The front of a bench slide stainer is closed by panels. This one fills the strip between the left drawer and the machine's left side, and leads the front round the corner. Millimetres from centre (x), front face (y) and bench (z).

- Sheet-steel flanges lie behind it on y 12. M4 screws come through them from behind at x −498/−459, z 80/240.
- The drawer's front ends at x −443.5 and must slide past freely.
- A steel sill, z 287 to 308, ends at x −504. The hood comes down to z 308.
- The side cover starts at y 12.
- A styling step runs round the case. Up to z 178 the outer faces are y 0 and x −525; from z 183 they are y 3 and x −522. A concave arc of 6 mm radius joins them.
- The lower edge is at z 30, so that fingers pass under the case.
- It bears only its own weight and knocks.
- 200 a year.

At 200 a year a mould for this panel would not pay, so it is routed from ABS plate and painted.

The corner is a quarter round about x −513, y 12, with a radius of 12 mm below the styling step and 9 mm above. It ends exactly where the side cover begins, so the whole panel comes out of plate 12 mm thick.

Its straight edge stands at x −444.5, which leaves a 1 mm gap to the drawer. Above z 286 the panel is cut back to x −505, 1 mm clear of the sill, and only a narrow ear rises beside the sill to z 308. The inner corner of this cut has a 2 mm radius, as a round cutter of 4 mm leaves it. With a 3 mm radius the sill's square corner would clear the curve by only 3 − 2√2 = 0.17 mm, which the play of the screws can use up; 2 mm leaves 2 − √2 = 0.6 mm.

No screw shows in front. The four M4 screws go into heat-set inserts in blind holes, 5 mm wide and 7 mm deep. Behind the upper face, where 9 mm of plate remains, they still leave 2 mm of skin.

The model, in FreeCAD:

```python
"""Left corner."""

import math
import FreeCAD as App
import Part
from FreeCAD import Vector

X, Y, Z = Vector(1, 0, 0), Vector(0, 1, 0), Vector(0, 0, 1)
HALF, TOP, SKIRT = 525, 582, 30  # fingers and a spanner pass under the skirt
PANEL, INSET, COVE, STEP_Z, SEAM = 12, 3, 6, 178, 0.5  # the styling step is a cove
COVE_Z = STEP_Z + math.sqrt(COVE ** 2 - (COVE - INSET) ** 2)
SILL_X = 504
SILL_Z = 287
SILL_TOP = 308
PITCH = 66.5
COLUMNS = [-402 + k * PITCH for k in range(12)]
LOAD = COLUMNS[:2]
DRAWERS = {"load": (sum(LOAD) / 2, PITCH + 8.75)}


def styled(x, top, thick=PANEL):
    """The panels' section across x, from the outer face inward."""
    start, end = Vector(x, 0, STEP_Z), Vector(x, INSET, COVE_Z)
    middle = Vector(x, INSET - COVE + COVE * math.cos(math.radians(30)), COVE_Z - COVE / 2)
    outline = Part.makePolygon([end, Vector(x, INSET, top), Vector(x, thick, top),
                                Vector(x, thick, SKIRT), Vector(x, 0, SKIRT), start])
    cove = Part.Arc(start, middle, end).toShape()
    return Part.Face(Part.Wire(outline.Edges + [cove]))


s = -1

x, half = DRAWERS["load"]
wall = x + s * half
edge, corner = wall + s * SEAM, s * (HALF - PANEL)

section = styled(corner, SILL_TOP)
front = section.extrude(X * (edge - corner))
bend = section.revolve(Vector(corner, PANEL, 0), Z * s, 90)
panel = front.fuse(bend).removeSplitter()

opening_x, opening_z = s * (SILL_X + 1), SILL_Z - 1
opening = Part.makeBox(-opening_x, PANEL, TOP - opening_z, Vector(opening_x, 0, opening_z))
# a larger radius would come too near the sill's square corner
opening = opening.makeFillet(2, [e for e in opening.Edges
                                 if abs(e.CenterOfMass.x - opening_x) < 0.01
                                 and abs(e.CenterOfMass.z - opening_z) < 0.01])

# seats for the four heat-set inserts, in the back
seats = [Part.makeCylinder(2.5, 7, Vector(at, PANEL - 7, z), Y)
         for at in (wall + s * 15, s * 498) for z in (80, 240)]

result = panel.cut(opening).cut(Part.makeCompound(seats)).removeSplitter()
Part.show(result)
```
